A welding robot stands on a hollow riser that is bolted to the shop floor. Please design the riser's bottom plate.

Take the riser's centre as datum, with x forward. Steel walls 8 mm thick are welded on top of the plate. Their outside follows a rectangle of 900 mm along x by 860 mm, with each corner cut off by 52 mm and bent to an outer radius of 18 mm. Six M24 floor anchors stand at (390, ±110), (30, ±365) and (-390, ±290) mm.

When the arm brakes hard, the robot tips with 20 kN m. That pulls up to 13 kN on each anchor at the two ends. The site is dry, with weld spatter. The riser travels by truck, so spare the weight. We need 60 a year.

The plate has to pass the anchors' pull into the walls and weigh little. It is flat, so it is laser-cut from 15 mm S235, which welds readily, and painted after welding.

The end anchors stand 390 mm out and the wall's inner face 442 mm, a lever of 52 mm. Spread over about 110 mm of plate beside the hole, 13,000 N x 52 mm / (110 x 15² / 6) gives 164 MPa, below the 235 MPa yield.

The middle carries nothing, so a 640 mm window takes out 38 kg. It still leaves 33 mm of steel between its edge and the nearest anchor hole. The holes are 26 mm, 2 mm over the anchors, because holes drilled in concrete wander. The outline follows the walls exactly, corner radii included, so no edge stands out at foot level.

The model, in CadQuery:

```python
"""Riser floor."""

import cadquery as cq

RISER_L = 900
RISER_CUT = 52
RISER_W = 860
RISER_WALL = 8
RISER_FLOOR = 15
RISER_ANCHORS = [(x, side * y) for x, y in ((390, 110), (30, 365), (-390, 290)) for side in (1, -1)]  # a wrench reaches them from above, through holes in the riser's top plate beside the robot's base

RISER_BEND = 10
t = RISER_FLOOR
window = 640
hole = 26

plate = (
    cq.Workplane("XY")
    .box(RISER_L, RISER_W, t, centered=(True, True, False))
    .edges("|Z")
    .chamfer(RISER_CUT)
    .edges("|Z")
    .fillet(RISER_BEND + RISER_WALL)
    .faces(">Z")
    .workplane(origin=(0, 0, t))
    .hole(window)
    .pushPoints(RISER_ANCHORS)
    .hole(hole)
)

result = plate
```
